Insulation is needed between the copper wires and the earthed steel slots of a 575 V motor stator.

- The slot, measured from the motor axis: 4.27 mm wide at radius 30 mm, its sides each opening outward at 7.5°, with a round bottom of radius 3.23 mm that ends at radius 41.8 mm.
- Towards the axis, 1 mm thick tooth tips leave a mouth 2.2 mm wide. A separate wedge closes it and laps this part from inside.
- The steel is 56 mm long with sharp stamped ends, where the wires bend round.
- 270 wires of 0.335 mm fill the slot of about 63 mm²; insulation may take no more than 10 mm² of it.
- Class H, 180 °C; varnish is baked in afterwards.
- 24 slots a motor, 720,000 pieces a year.

Heat, sharp steel and little room point to aramid paper: it stands class H temperature and folds without cracking. I use 0.25 mm. The slot's sides and bottom measure about 27 mm round, so the liner takes 27 × 0.25 = 7 mm² of the 10 allowed.

It is a single U that follows the slot and is open towards the axis. Its two edges run up to radius 30 mm, under the tooth tips, which keep it from sliding out while the wires go in.

The length is 62 mm, so 3 mm stands out at each end. There the wires turn over paper and not over the stamped edge, and the surface path from copper to steel is longer.

Each piece is a plain rectangle cut from strip and folded hot over a mandrel. With no notches or cuffs there is hardly any waste at 720,000 a year.

The part in CadQuery (millimetres):

```python
"""Slot liner. Its edges run up under the tooth tips."""

from math import cos, radians, sin, tan
import cadquery as cq

CORE_L = 56
SLOTS = 24
TOOTH_W = 3.6
SLOT_FROM = 30
SLOT_TO = 41.8
FLANK = 180 / SLOTS
SLOT_R = (SLOT_TO * sin(radians(FLANK)) - TOOTH_W / 2) / (1 + sin(radians(FLANK)))
LINER_T, LINER_L = 0.25, CORE_L + 6


def slope(degrees):
    return tan(radians(degrees))


def polar(r, degrees):
    return r * cos(radians(degrees)), r * sin(radians(degrees))


def slot_flank(start, inset=0):
    """Both ends of a slot's side, from the radius start to its round bottom."""
    x, y = polar(SLOT_R - inset, 90 + FLANK)
    return ((start, start * slope(FLANK) - (TOOTH_W / 2 + inset) / cos(radians(FLANK))),
            (SLOT_TO - SLOT_R + x, y))


def slot(start, inset=0):
    """A pear-shaped stator slot between parallel teeth."""
    near, far = slot_flank(start, inset)
    return (
        cq.Workplane("XY")
        .polyline([far, near, (near[0], -near[1]), (far[0], -far[1])])
        .threePointArc((SLOT_TO - inset, 0), far)
        .close()
    )


liner = (
    slot(SLOT_FROM)
    .extrude(LINER_L / 2, both=True)
    .cut(slot(SLOT_FROM - 1, LINER_T).extrude(LINER_L / 2, both=True))
)

result = liner
```
